This deck closes the top of a small hovercraft's air cushion and carries its lift motors and fins. Datum: hull origin on the centre line, y aft.

- Below: a rim round a cavity of radius 41 mm centred at y = 3, with a tail 55 mm wide to y = 73.
- Two upright motors, 6.4 mm over their cloth wrap, at x = ±22.3, y = 3. Each gives 0.7 mN m and under 0.3 N of thrust. Their 31 mm propellers blow down through this deck.
- Two fins, 4 mm thick, with roots from y = 42 to 70 centred on x = ±23.5.
- A controller hangs from the deck above and passes into this level: x = ±15.7, y = 26 to 61.5, with a land on one side that reaches x = -18 from y = 33 to 48. Behind it lie a battery plug and a spare loop of lead, to y = 69.95.
- Four 0.8 mm camera wires come down on the centre line between y = -30 and -22. Their plug, 6 x 2.1 mm, is fed up there first.
- Dry rooms; 3,000 needed a year.

Everything here is an opening in a flat plate, so a steel-rule die cuts it in one stroke from 4 mm EVA foam.

The outline, radius 46.5 centred at y = -2 with a 61 mm tail, laps the cavity's edge by 5.5 mm at the sides and at least 2 mm near the neck.

Each air well is 35 mm across. Three 6.5 mm spokes hold a 16.5 mm hub, and its 5.8 mm seat squeezes the 6.4 mm motor by 0.6 mm. About 5.6 cm² stays open per well.

The bay for controller and plug is 37 wide, from y = 22 to 70. Its front corners have a 9 mm radius, which leaves 4.3 mm of foam to the wells; square corners would leave 1.9. The fin slots are 4 x 28 mm, with 3 mm of foam inboard and 5 mm outboard. The camera wires get a 3 x 15 mm slot.

The part in CadQuery (millimetres):

```python
"""Base deck. Its underside is on z = 0, which lies 5 mm above the hull's origin."""

import math
import cadquery as cq

FOAM = 4  # thickness of this deck and of the fins
SAUCER_Y = -2  # centre of the outline's circle
BASE_R, BASE_TAIL_W, BASE_STERN, BASE_CORNER, BASE_NECK = 46.5, 61, 76, 7, 8
TIP_R = 0.5  # pointed corners
WIRE_SLOT_W, WIRE_SLOT_FRONT = 3, -32
WIRE_SLOT_REAR = -17
BAY_W, BAY_FRONT, BAY_REAR, BAY_CORNER, BAY_REAR_CORNER = 37, 22, 70, 9, 6  # bay in the base deck for the controller and the spare battery lead
LIFT_X, LIFT_Y = 22.3, 3
WELL_D = 35
SPOKE_W, SPOKE_HUB_D, SPOKE_R = 6.5, 16.5, 2
SPOKES = 3
SEAT_D = 5.8  # the foam grips the wrapped can
FIN_X = 23.5
FIN_ROOT_FRONT, FIN_ROOT_REAR = 42, 70


def corners(body, test):
    """The upright edges of a body whose distance from the centre line and y pass the test."""
    return body.edges("|Z").filter(lambda e: test(abs(e.Center().x), e.Center().y))


def near(a, b):
    return abs(a - b) < 0.01


def keyhole(radius, centre_y, tail_w, stern, corner, neck):
    """The deck's outline: a saucer and a tail."""
    neck_y = centre_y + math.sqrt(radius**2 - (tail_w / 2) ** 2)
    plan = (
        cq.Workplane("XY")
        .moveTo(-tail_w / 2, neck_y)
        .threePointArc((0, centre_y - radius), (tail_w / 2, neck_y))
        .lineTo(tail_w / 2, stern)
        .lineTo(-tail_w / 2, stern)
        .close()
        .extrude(FOAM)
    )
    plan = corners(plan, lambda x, y: near(y, stern)).fillet(corner)
    return corners(plan, lambda x, y: near(y, neck_y)).fillet(neck)


def air_openings():
    """Both lift wells: three sectors between the spokes, and the motor's seat."""
    spokes = (
        cq.Workplane("XY")
        .polarArray(WELL_D / 4, 0, 360, SPOKES)
        .rect(WELL_D / 2 + 1, SPOKE_W)
        .extrude(FOAM)
    )
    well = cq.Workplane("XY").circle(WELL_D / 2).circle(SPOKE_HUB_D / 2).extrude(FOAM).cut(spokes)
    well = corners(well, lambda x, y: near(math.hypot(x, y), WELL_D / 2)).fillet(SPOKE_R)
    well = corners(well, lambda x, y: near(math.hypot(x, y), SPOKE_HUB_D / 2)).fillet(TIP_R)
    well = well.rotate((0, 0, 0), (0, 0, 1), -90)
    well = well.union(cq.Workplane("XY").circle(SEAT_D / 2).extrude(FOAM))
    return well.translate((-LIFT_X, LIFT_Y, 0)).union(well.translate((LIFT_X, LIFT_Y, 0)))


wire_slot = (
    cq.Workplane("XY")
    .center(0, (WIRE_SLOT_FRONT + WIRE_SLOT_REAR) / 2)
    .rect(WIRE_SLOT_W, WIRE_SLOT_REAR - WIRE_SLOT_FRONT)
    .extrude(FOAM)
    .edges("|Z")
    .fillet(TIP_R)
)

fin_y = (FIN_ROOT_FRONT + FIN_ROOT_REAR) / 2
fin_slots = (
    cq.Workplane("XY")
    .pushPoints([(-FIN_X, fin_y), (FIN_X, fin_y)])
    .rect(FOAM, FIN_ROOT_REAR - FIN_ROOT_FRONT)
    .extrude(FOAM)
)

bay = (
    cq.Workplane("XY")
    .center(0, (BAY_FRONT + BAY_REAR) / 2)
    .rect(BAY_W, BAY_REAR - BAY_FRONT)
    .extrude(FOAM)
)
bay = corners(bay, lambda x, y: near(y, BAY_FRONT)).fillet(BAY_CORNER)
bay = corners(bay, lambda x, y: near(y, BAY_REAR)).fillet(BAY_REAR_CORNER)

result = (
    keyhole(BASE_R, SAUCER_Y, BASE_TAIL_W, BASE_STERN, BASE_CORNER, BASE_NECK)
    .cut(air_openings())
    .cut(wire_slot)
    .cut(fin_slots)
    .cut(bay)
)
```
